The drive of an underwater gripper works dry, at up to 300 m (30 bar). Its housing needs a middle section between a rear cap and a front nose.

Datum: the rear end face, along the axis.
- Overall length to the nose's flange: 170 mm.
- Rear cap: spigot 26.94 mm in diameter, 9 long, O-ring for a 27 mm bore at 4.5 mm from the face.
- Nose: the same diameter, reaching back to 141 mm, O-ring 4.5 mm from the front face.
- Motor mount: 26.94 mm in diameter, from 123 to 141 mm. It must be stopped at 123 against a rearward push of up to 770 N.
- Motor: 22 mm in diameter, 67 mm long, behind the mount.
- Cap and nose are 36 mm outside. M2.5 screws on a 31.5 mm circle reach in 6 mm at the rear (45°, 135°, 225°, 315°) and 7 mm at the front (65°, 115°, 245°, 295°).
- A split clamp, bored to suit, grips the outside from 50 to 90 mm.
- Sea water; 50 a year.

The screws set the wall. On a 31.5 mm circle an M2.5 hole between a 27 mm bore and a 36 mm outside has 1 mm of metal on either side. So the tube is 36 mm outside, flush with cap and nose. Pressure asks far less: 3 x 36 / (2 x 4.5) = 12 MPa at the thin ends.

It is made from drawn 6061-T6 tube, bored from both ends and anodised. The rear seat is 27 mm in diameter and 10 mm deep. The front seat runs 47 mm deep and takes both the nose and the motor mount in one bore, which keeps them in line.

Between them the bore is 24 mm. It clears the motor by 1 mm all round, and its step at 123 mm is the stop for the mount. Allowing for the mount's edge, about 76 mm² bear 770 N, or 10 MPa.

The threaded holes are 9.5 mm deep, beyond the screws' reach, and the mouths are chamfered for the O-rings.

The model, in build123d:

```python
"""Gripper tube. z runs forward along the axis; the rear end face, from which the brief measures, lies at z = 6."""

import math
from build123d import *

polar = lambda r, angle: (r * math.cos(math.radians(angle)), r * math.sin(math.radians(angle)))
GRIP_D = 36
GRIP_BORE = 24
GRIP_SEAT = 27
GRIP_TUBE, GRIP_SPIGOT, GRIP_PCD, GRIP_HOLE_DEPTH = (6, 176), 9, 31.5, 9.5
GRIP_REAR_ANGLES, GRIP_FRONT_ANGLES = (45, 135, 225, 315), (65, 115, 245, 295)
MOUNT_Z = (129, 147)
CUT = Mode.SUBTRACT


def outline(corners, plane=Plane.XY, soften=fillet):
    """A face through corners (u, v) or (u, v, size), each rounded or chamfered by its size."""
    with BuildSketch(mode=Mode.PRIVATE) as sketch:
        Polygon(*[corner[:2] for corner in corners], align=None)
        for corner in corners:
            if corner[2:] and corner[2]:
                soften(sketch.vertices().sort_by_distance((*corner[:2], 0))[0], corner[2])
    face = sketch.face()
    return plane * (face if face.normal_at().Z > 0 else -face)


def section(corners, soften=chamfer):
    """The half section of a round piece through (radius, z, chamfer)."""
    return outline(corners, Plane.XZ, soften)


def grip_holes(angles):
    return [polar(GRIP_PCD / 2, angle) for angle in angles]


def gripper_tube_section():
    (rear, front), seat, bore = GRIP_TUBE, GRIP_SEAT / 2, GRIP_BORE / 2
    step = rear + GRIP_SPIGOT + 1
    return section([(seat, rear, 0.5), (GRIP_D / 2, rear, 0.3), (GRIP_D / 2, front, 0.3), (seat, front, 0.5), (seat, MOUNT_Z[0]), (bore, MOUNT_Z[0]), (bore, step), (seat, step)])


with BuildPart() as shell:
    revolve(gripper_tube_section(), Axis.Z)
    for z, angles in zip(GRIP_TUBE, (GRIP_REAR_ANGLES, GRIP_FRONT_ANGLES)):
        with Locations(*[(x, y, z) for x, y in grip_holes(angles)]):
            Cylinder(2.5 / 2, 2 * GRIP_HOLE_DEPTH, mode=CUT)  # M2.5

result = shell.part
```
